This part links a pump's connecting rod to its ceramic plunger. Datum is the crosshead pin's axis; forward is toward the plunger. The connecting rod's fork has a 13.4 mm gap, eyes of 10 mm radius and a 12 mm pin that must be fixed in your part. A 22 mm bore guides it; alongside the pin, only an upper and a lower way of that bore remain. At the front of the 18 mm stroke the guide ends 37.5 mm ahead of the pin.

Further on, an 18 mm oil seal's lip runs between 40 and 58 mm. Two loose washers, 2.5 mm thick together with 10.2 mm bores, and a ceramic sleeve with a 10 mm recess, 2.5 mm deep, must be centred and pushed from 65 mm. An M6 stud through the sleeve clamps them. Push is 5.4 kN, side thrust 0.95 kN. Oil behind the seal, water ahead. 24,000 a year.

Guide, seal surface and sleeve must share one axis, so I turn them in one chucking from C360 brass bar, which cuts fast, and nickel plate the result against water and wear.

The guide is 21.95 mm in diameter and reaches 34.5 mm forward, 3 mm short of the guide's end. Around the pin I mill the sides off to leave a tongue 13 mm wide. Its top and bottom keep the full radius, so they run on the ways and take the side thrust right at the pin. The tongue starts 11 mm ahead of the pin, 1 mm clear of the fork's eyes. The pin is pressed in and loads the hole with 5.4 kN over 12 × 13 mm, or 35 MPa.

The stem is 17.95 mm for the seal, with an eased front edge for fitting it. Its shoulder at 65 mm pushes the stack at about 38 MPa. A 9.95 mm spigot, 4.5 mm long, passes the washers and enters the sleeve by 2 mm. The M6 thread is 19 mm deep.

CAD program (CadQuery, mm):

```python
"""Plunger rod. Crosshead and stem in one, from the pin's axis; its tongue sits in the connecting rod's fork and runs on the guide's ways."""

from math import radians, tan
import cadquery as cq

M6 = (6, 1, 5)
GUIDE_D = 22
STEM_D = 18
PLAY = 0.05
PIN_D = 12
PIN_FIT = 0.03
TONGUE_W = 13
TONGUE_L = 11
TAIL, GUIDE_L, STEM_END, SPIGOT_D, SPIGOT_L, STUD_DEPTH = 14, 34.5, 65, 10, 4.5, 19


def spun(*corners):
    """An outline of (r, z) revolved about z."""
    return cq.Workplane("XZ").polyline(corners).close().revolve(360, (0, 0, 0), (0, 1, 0))


def tapped(thread, depth, point=140):
    """A hole from z = 0 downward, with its drill point."""
    thread_r, core_r, core_depth = thread[0] / 2, thread[2] / 2, depth + 1.6 * thread[1]
    return spun((0, 0), (thread_r, 0), (thread_r, -depth), (core_r, -depth), (core_r, -core_depth),
                (0, -core_depth - core_r / tan(radians(point / 2))))


GUIDE_R, STEM_R, SPIGOT_R, ROD_TIP = (GUIDE_D - PLAY) / 2, (STEM_D - PLAY) / 2, (SPIGOT_D - PLAY) / 2, STEM_END + SPIGOT_L
PLUNGER_ROD = [(SPIGOT_R - 0.4, ROD_TIP), (SPIGOT_R, ROD_TIP - 0.4), (SPIGOT_R, STEM_END), (STEM_R - 0.5, STEM_END), (STEM_R, STEM_END - 1.2),
               (STEM_R, GUIDE_L), (GUIDE_R - 0.5, GUIDE_L), (GUIDE_R, GUIDE_L - 0.5), (GUIDE_R, -TAIL)]

cheeks = (
    cq.Workplane("XY", origin=(0, 0, -TAIL))
    .pushPoints([(-(TONGUE_W + GUIDE_D) / 2, 0), ((TONGUE_W + GUIDE_D) / 2, 0)])
    .rect(GUIDE_D, GUIDE_D)
    .extrude(TAIL + TONGUE_L)
)
pin_hole = cq.Workplane("YZ").circle((PIN_D - PIN_FIT) / 2).extrude(GUIDE_D, both=True)

result = (
    spun((0, ROD_TIP), *PLUNGER_ROD, (0, -TAIL))
    .cut(cheeks)
    .cut(pin_hole)
    .cut(tapped(M6, STUD_DEPTH).translate((0, 0, ROD_TIP)))
)
```
